Four quadcopter arms are clamped from below by this plate, against a deck above them. From the plate's centre, x across and y aft, M3 screws come down through the arms and end here at (±38.6, ±34.0); others start here and go up at (±8.2, ±9.6) and (±15.25, ±15.25). A hex key must still reach four button screws, heads 5.7 across, in the deck above at (±14.5, ±37). Full thrust lifts each motor with 30 N, 129 mm beyond the outer screw, and the aircraft is flown dry. The maker has no carbon sheet. Make 500 a year, as light as the job allows.

Only the arm roots need this plate, so it stops just past them: about 98 wide and 89 long. Thrust levers each root down on it with 30 × 129/39 = 99 N at the inner screws, and the outer screws pull on its lobes. Each lobe keeps 9 mm or more from hole centre to edge.

I rout it from 2.5 mm phenolic laminate in one set-up. The outer holes are 4.2, for broaching nuts pressed in from below, so those screws can be undone from above with one key. The inner and stack holes are 3.2 clearance. Front and back edges step in to y = ±32.5 between x = ±18.5, which leaves the four deck screws open to a key, with 1.1 mm beside each head. Two 16 x 10 windows on the centreline save mass.

The part in CadQuery (millimetres):

```python
"""Bottom plate."""

import math
import cadquery as cq

MOTOR_X, MOTOR_Y = 139, 115
LOWER_T = 2.5
STACK = 30.5  # standard flight stack pattern, M3
M3_CLEAR = 3.2
BROACH_HOLE = 4.2
CORNER_R = 2
ARM_ANGLE = math.degrees(math.atan2(MOTOR_Y - STACK / 2, MOTOR_X - STACK / 2))
STACK_BOLT = -math.hypot(MOTOR_X - STACK / 2, MOTOR_Y - STACK / 2)
OUTER_BOLT = -129
INNER_BOLT = -168
LOBE = [(25, 16), (47, 28), (49.5, 35), (42, 44.5), (34.5, 43.5)]  # round the outer arm bolt
BOTTOM_END = (25, 40)
BOTTOM_BAY = [(18.5, BOTTOM_END[1]), (18.5, 32.5)]  # lets a key reach the four screws in the deck above
BOTTOM_WINDOWS, BOTTOM_WINDOW_W, BOTTOM_WINDOW_L = (-22, 22), 16, 10
ROTORS = [("front right", -1, -1, 1, -3), ("rear right", -1, 1, -1, -7), ("rear left", 1, 1, 1, 54), ("front left", 1, -1, -1, 28)]
QUADRANTS = [(sx, sy) for _, sx, sy, _, _ in ROTORS]


def on_arm(along, across=0):
    """x and y of a place on the rear left arm."""
    c, s = math.cos(math.radians(ARM_ANGLE)), math.sin(math.radians(ARM_ANGLE))
    return MOTOR_X + along * c - across * s, MOTOR_Y + along * s + across * c


def fourfold(point):
    return [(sx * point[0], sy * point[1]) for sx, sy in QUADRANTS]


def symmetric(half):
    """A plate's points from the left half of its outline."""
    return half + [(-x, y) for x, y in reversed(half)]


rear = LOBE + [BOTTOM_END] + BOTTOM_BAY
windows = (
    cq.Workplane("XY")
    .pushPoints([(0, y) for y in BOTTOM_WINDOWS])
    .rect(BOTTOM_WINDOW_W, BOTTOM_WINDOW_L)
    .extrude(LOWER_T)
    .edges("|Z")
    .fillet(4)
)
plate = (
    cq.Workplane("XY")
    .polyline(symmetric([(x, -y) for x, y in reversed(rear)] + rear))
    .close()
    .extrude(LOWER_T)
    .edges("|Z")
    .fillet(CORNER_R)
    .faces(">Z")
    .workplane(origin=(0, 0, LOWER_T))
    .pushPoints(fourfold(on_arm(INNER_BOLT)) + fourfold(on_arm(STACK_BOLT)))
    .hole(M3_CLEAR)
    .pushPoints(fourfold(on_arm(OUTER_BOLT)))
    .hole(BROACH_HOLE)
    .cut(windows)
)

result = plate
```
